Metal vapour and loose flakes would spoil the vacuum gauge of a thin-film coater, whose open port stands upright in the chamber floor. A cover is needed that keeps both out and still lets the gauge read the chamber's pressure.

- Datum: the floor plate's top face and the port's axis.
- The port ends in a tube, 22.3 mm outside and 19 mm inside, which is plain from 8 to 16 mm high.
- Round its foot lies a locknut, 6 mm high and 34.6 mm across corners, on a 25 mm thread that ends 8 mm high.
- The vapour sources are 100 to 140 mm away, all to one side and about 30 mm high.
- A cover sheet on the plate leaves 39 mm free round the port. On the side away from the sources, the glass's gasket begins 25 mm from the axis.
- The cover must be set to any direction and stay there. It is taken off for blasting without touching the port's seal.
- No pocket may trap air. Quantity: 40 a year.

Vapour in high vacuum flies straight, so a solid wall towards the sources and an opening on the far side are enough. I make a cup that slips over the port's tube.

- **Roof:** 4 mm of solid metal over the tube keeps falling flakes out of the gauge.
- **Window:** 16 x 14 mm, from 17 to 31 mm high, so it starts just above the tube's end.
- **Fit:** the 22.5 mm bore turns freely on 22.3. An M3 set screw 12.5 mm up meets the plain part of the tube and holds the direction. The wall there is 7.75 mm thick, which gives the thread its length.
- **Skirt:** bored to 35.4 mm and 9 deep, it hides the nut and lets the cup stand on the plate. A 2 mm hole pumps out the room round the nut.

The outside is 38 mm, for the 39 mm opening. It is turned from 6061 bar, then milled for window and holes, and stays bare because it is blasted.

The part in build123d (millimetres):

```python
"""Gauge baffle. A cup that slips over the port's nose; its window is turned away from the sources, and a set screw keeps it so."""

from build123d import *

GAUGE_VENT = 2
BAFFLE_D, BAFFLE_H, BAFFLE_ROOF, BAFFLE_WINDOW, BAFFLE_WINDOW_Z = 38, 38, 4, (16, 14), 24
BAFFLE_BORE, BAFFLE_SKIRT, BAFFLE_SCREW_Z = 22.5, (35.4, 9), 12.5  # the skirt hides the port's nut: bore, depth
CUT, HERE = Mode.SUBTRACT, [(0, 0)]


def outline(*corners):
    """A polygon of (x, y) corners; (x, y, r) is rounded."""
    with BuildSketch() as sketch:
        Polygon(*[c[:2] for c in corners], align=None)
        for x, y, r in (c for c in corners if len(c) == 3):
            fillet(sketch.vertices().sort_by_distance((x, y, 0))[0], r)
    return sketch.sketch


def oblong(w, h, r=0, at=HERE):
    with BuildSketch() as sketch:
        with Locations(*at):
            RectangleRounded(w, h, r) if r else Rectangle(w, h)
    return sketch.sketch


def pad(sketch, z0, z1, on=Plane.XY, mode=Mode.ADD):
    extrude(on.offset(z0) * sketch, z1 - z0, dir=on.z_dir, mode=mode)


def pocket(sketch, z0, z1, on=Plane.XY):
    pad(sketch, z0, z1, on, CUT)


def boss(d, z0, z1, at=HERE, on=Plane.XY, mode=Mode.ADD):
    with BuildSketch() as sketch:
        with Locations(*at):
            Circle(d / 2)
    pad(sketch.sketch, z0, z1, on, mode)


def bore(d, z0, z1, at=HERE, on=Plane.XY):
    boss(d, z0, z1, at, on, CUT)


def turned(*profile, on=Plane.XY, mode=Mode.ADD):
    """A profile of (radius, z), revolved."""
    revolve(on.location * (Plane.XZ * outline(*profile)), Axis(on.origin, on.z_dir), mode=mode)


def rod(d, z0, z1, edge=0.5):
    """A round bar with both ends chamfered."""
    turned((0, z0), (d / 2 - edge, z0), (d / 2, z0 + edge), (d / 2, z1 - edge), (d / 2 - edge, z1), (0, z1))


skirt, depth = BAFFLE_SKIRT
with BuildPart() as cup:
    rod(BAFFLE_D, 0, BAFFLE_H, 0.8)
    boss(BAFFLE_D, 0, depth)
    bore(BAFFLE_BORE, 0, BAFFLE_H - BAFFLE_ROOF)
    bore(skirt, 0, depth)
    pocket(oblong(*BAFFLE_WINDOW, 4, [(0, BAFFLE_WINDOW_Z)]), 0, BAFFLE_D / 2, Plane.YZ)
    bore(3, 0, BAFFLE_D / 2, [(0, BAFFLE_SCREW_Z)], Plane.YZ)
    bore(GAUGE_VENT, 0, BAFFLE_D / 2, [(0, depth / 2)], Plane.YZ)

result = cup.part
```
